The last gear of a toy's gearbox turns a 3 mm steel axle at 125 rpm with 47 mN m, and 79 mN m at stall. It is pressed on against a collar 5 mm across and 1 mm thick, whose face is the datum; the axle is knurled to 3.15 mm from 0.4 to 2.8 mm below that face, and an acetal pinion of 10 teeth (module 0.5, 20°, profile shift +0.3), 12.45 mm away, drives it four times slower, with teeth available from 1 mm above the datum to 3 mm below. One box in three holds the axle the other way round, and there a bearing's flange, 7.2 mm across, faces the gear 3.2 mm below the datum; the case leaves 10.9 mm of radius, and 300,000 gears are needed a year.

The ratio gives 40 teeth, with the profile shifted in by 0.3 to suit the pinion. At stall the teeth carry 79 / 10 = 8 N. Spread over a 3.6 mm face this is modest for moulded nylon, which also runs well on acetal.

The face reaches from 0.8 mm above the datum to 2.8 mm below. That stays at least 0.2 mm inside the pinion's teeth at both ends, whichever way round the axle lies.

To let the rim rise past the collar, the top is dished and the collar seats on the hub inside. Between hub and rim the gear thins to a 1.4 mm web, which keeps the sections even so that the gear moulds round.

The hub is 6.4 mm across and stands 0.2 mm below the teeth. In the reversed box it alone runs against the flange, with 0.2 mm of play. The bore is 2.94 mm, and the knurl bites into it to carry the torque.

The model, in CadQuery:

```python
"""Axle gear."""

import math
import cadquery as cq

MODULE, WHEEL_TEETH, SHIFT, BACKLASH, DEDENDUM, ROOT_ROUND = 0.5, 40, 0.3, 0.06, 1.35, 0.2
GEAR_WEB = 1.4
END_PLAY = 0.2
AXLE_GEAR_FACE = 3.6
TIGHT = 0.06
SLEEVE_D = 6.4
AXLE_D = 3
AXLE_COLLAR = (5, 1)


def polar(radius, degrees):
    return radius * math.cos(math.radians(degrees)), radius * math.sin(math.radians(degrees))


def turned(profile):
    """A profile of (radius, height) points turned about the z axis."""
    return cq.Workplane("XZ").polyline(profile).close().revolve(360, (0, 0), (0, 1))


def teeth(count):
    """Involute teeth of 20 degrees with round roots. A wheel has a gap on +x and is shifted in."""
    shift, pitch_r, pressure = -SHIFT, MODULE * count / 2, math.radians(20)
    base_r, root_r, tip_r = pitch_r * math.cos(pressure), pitch_r + MODULE * (shift - DEDENDUM), pitch_r + MODULE * (shift + 1)
    thickness = MODULE * (math.pi / 2 + 2 * shift * math.tan(pressure)) - BACKLASH

    def half_angle(r):
        roll = math.acos(min(base_r / r, 1))
        return math.degrees(thickness / (2 * pitch_r) + math.tan(pressure) - pressure - math.tan(roll) + roll)

    flank = (root_r + ROOT_ROUND, pitch_r - 0.1, tip_r)
    outline = cq.Workplane("XY").moveTo(*polar(flank[0], 180 / count - half_angle(flank[0])))
    for k in range(count):
        middle = 360 * (k + 0.5) / count
        rising, falling = ([polar(r, middle + way * half_angle(r)) for r in flank] for way in (-1, 1))
        outline = (
            outline.threePointArc(rising[1], rising[2])
            .lineTo(*falling[2])
            .threePointArc(falling[1], falling[0])
            .threePointArc(polar(root_r, middle + 180 / count), polar(flank[0], middle + 360 / count - half_angle(flank[0])))
        )
    return outline.close()


def bore(diameter, start, end, lead=0.2):
    """A hole along z with a lead-in at both ends."""
    r = diameter / 2
    return turned([(0, start), (r + lead, start), (r, start + lead), (r, end - lead), (r + lead, end), (0, end)])


AXLE_SEAT = AXLE_GEAR_FACE + END_PLAY - AXLE_COLLAR[1]  # from the gear's face to the collar


def make_axle_gear():
    """Dished on top, where the axle's collar seats on its hub. The teeth start at z = 0; the collar's face, the datum, lies at z = 2.8."""
    hub, rim = SLEEVE_D / 2, MODULE * WHEEL_TEETH / 2 - 2
    sleeve = cq.Workplane("XY").circle(SLEEVE_D / 2).extrude(-END_PLAY)
    dish = turned([(0, AXLE_SEAT), (hub, AXLE_SEAT), (hub + 0.2, GEAR_WEB), (rim - 0.2, GEAR_WEB), (rim, AXLE_GEAR_FACE), (0, AXLE_GEAR_FACE)])
    return (
        teeth(WHEEL_TEETH)
        .extrude(AXLE_GEAR_FACE)
        .union(sleeve)
        .cut(dish)
        .cut(bore(AXLE_D - TIGHT, -END_PLAY, AXLE_SEAT))
    )


result = make_axle_gear()
```
